The operator sets the glue temperature at this panel, the front wall of a small 230 V control box on a benchtop glue robot. Heights count from the underside of the box's floor and widths from its centre line: floor and roof plates fill heights 0 to 12 and 95 to 105 mm and have M3 threads in their front edges at ±30.5 mm, heights 8 and 99, while the side walls' outer faces lie at ±36 mm. It must hold a 48 × 48 mm controller, whose body is 44.4 mm square and whose clip behind the panel is 50 mm square, and above it a heater toggle switch with an M6 bush and an 11 mm earthing washer; fingers press with up to 20 N, the metal must be earthed, and 300 panels a year are wanted.

What has to fit between floor and roof sets the layout. The controller's opening is 45.2 mm square, which gives the body 0.4 mm a side and leaves the 48 mm bezel 1.4 mm of overlap all round. Its centre is at height 53, so the clip ends at 78. The switch hole, 6.2 mm, goes at 89: the 11 mm washer behind it then stays 0.5 mm under the roof.

The opening leaves a strip 13.4 mm wide on each side. At 2 mm thick the two strips have 2 × 13.4 × 2³ / 12 = 18 mm⁴, and 20 N over the free 83 mm bends them 20 × 83³ / (48 × 70,000 × 18) = 0.2 mm, which a finger won't notice.

The panel is 72 mm wide, so it covers the side walls' edges, and its corners are rounded 3 mm. A flat blank of 5052 needs only laser cutting. It is anodised, with bare areas left where the earth contacts bear.

The part in build123d (millimetres):

```python
"""Box front, drawn lying on its back: x runs across from the centre line, y is the height over the underside of the box's floor, and z = 0 is the rear face.

BEAM_TOP, BOX_TOP and the names that end in _Z are heights over the bench; the floor's underside lies at BEAM_TOP.
"""

import math
from build123d import *

UP = (0, 0, 1)
BOTH = (-1, 1)
CUT = Mode.SUBTRACT
CLEAR = {3: 3.4, 4: 4.5, 5: 5.5, 6: 6.6, 8: 9}
BEAM_TOP = 493
BOX_HALF = 36
BOX_TOP = 598
BOX_END_T = 2
BOX_SCREW_Z = (501, 592)
BOX_FRONT_SCREW_Y = 30.5
METER_Z = 546
TOGGLE_Z = 582


def on(point, way=UP, x=None):
    """A place at a point, with its z along a way."""
    return Location(Plane(origin=point, x_dir=x, z_dir=way))


def oblong(x0, x1, y0, y1, r=0):
    return [(x0, y0, r), (x1, y0, r), (x1, y1, r), (x0, y1, r)]


def rod(points, way, d, length, mode=Mode.ADD):
    with Locations(*[on(p, way) for p in points]):
        Cylinder(d / 2, length, align=(Align.CENTER, Align.CENTER, Align.MIN), mode=mode)


def drill(points, way, d, depth):
    rod(points, way, d, depth, CUT)


def outline(corners):
    """A sketch through corners (x, y) or (x, y, radius)."""
    with BuildSketch() as shape:
        Polygon(*[c[:2] for c in corners], align=None)
        for r in sorted({c[2] for c in corners if len(c) > 2 and c[2]}):
            fillet([v for v in shape.vertices() if any(tuple(c[2:]) == (r,) and math.dist(c[:2], (v.X, v.Y)) < 1e-4 for c in corners)], r)
    return shape.sketch


def prism(plane, corners, length, voids=(), mode=Mode.ADD):
    with BuildSketch(plane) as section:
        add(outline(corners))
        for void in voids:
            add(outline(void), mode=CUT)
    extrude(section.sketch, amount=length, dir=plane.z_dir, mode=mode)


def box_end(foot, screw_y):
    with BuildPart() as end:
        prism(Plane.XY, oblong(-BOX_HALF, BOX_HALF, foot, BOX_TOP - BEAM_TOP, 3), BOX_END_T)
        drill([(s * screw_y, z - BEAM_TOP, 0) for s in BOTH for z in BOX_SCREW_Z], UP, CLEAR[3], BOX_END_T)
    return end.part


with BuildPart() as front:
    add(box_end(1, BOX_FRONT_SCREW_Y))
    with Locations((0, METER_Z - BEAM_TOP)):
        Box(45.2, 45.2, 3 * BOX_END_T, mode=CUT)  # meter 48 cutout
    drill([(0, TOGGLE_Z - BEAM_TOP, 0)], UP, 6.2, BOX_END_T)

result = front.part
```
